There is an 18 mm opening in the top of a robot's elbow housing, over moving cables. Close it against dust and fingers.

The opening lies in the middle of a flat, raised pad, 34 × 48 mm with rounded corners. Two M3 threads, 6 deep, stand on the pad's long centre line, 17 mm to each side of the opening's centre. Nothing presses on the closure except a hand now and then. It is in plain sight on the painted arm, indoors, and should come off with one key. We build 100 robots a year, with one such opening in each.

A flat pad with two threads asks for no more than a flat plate, so I cut it by laser from 2 mm 5052 sheet and paint it like the arm. That is stiff enough to lie flat under two screws.

The plate follows the pad, 34 × 48 with 6 mm corners, so no ledge is left to catch dust and the edge looks deliberate. It covers the opening by 8 mm at the sides, which is enough without a gasket for dry dust. Two holes of 3.4 on the long centre line, 34 apart, take M3 button screws. Their low heads suit a visible face, and 4 mm of a 6 mm screw reaches into the thread.

The model, in build123d:

```python
"""Top cap."""

import math
from build123d import *

SHEET = 2
CLEAR = {3: 3.4, 4: 4.5, 5: 5.5, 6: 6.6, 10: 11}
TOP_PAD = (34, 48)
TOP_SCREWS = 34
HIGH = (Align.CENTER, Align.CENTER, Align.MAX)
UP = Location()


def up(z, turn=0):
    return Pos(0, 0, z) * Rot(0, 0, turn)


def polar(radius, angle):
    return radius * math.cos(math.radians(angle)), radius * math.sin(math.radians(angle))


def circle_of(place, diameter, count, start=0):
    return [place * Pos(*polar(diameter / 2, start + 360 * k / count)) for k in range(count)]


def lifted(places, z):
    return [place * up(z) for place in places]


def rounded(length, width, radius):
    with BuildSketch() as sketch:
        RectangleRounded(length, width, radius)
    return sketch.sketch


def hole(places, diameter, depth):
    with Locations(*places):
        Cylinder(diameter / 2, depth, align=HIGH, mode=Mode.SUBTRACT)


def flat(profile, thickness, *holes):
    with BuildPart() as plate:
        extrude(profile, thickness)
        for places, diameter in holes:
            hole(lifted(places, thickness), diameter, thickness)
    return plate.part


result = flat(rounded(*TOP_PAD, 6), SHEET, (circle_of(UP, TOP_SCREWS, 2, 90), CLEAR[3]))
```
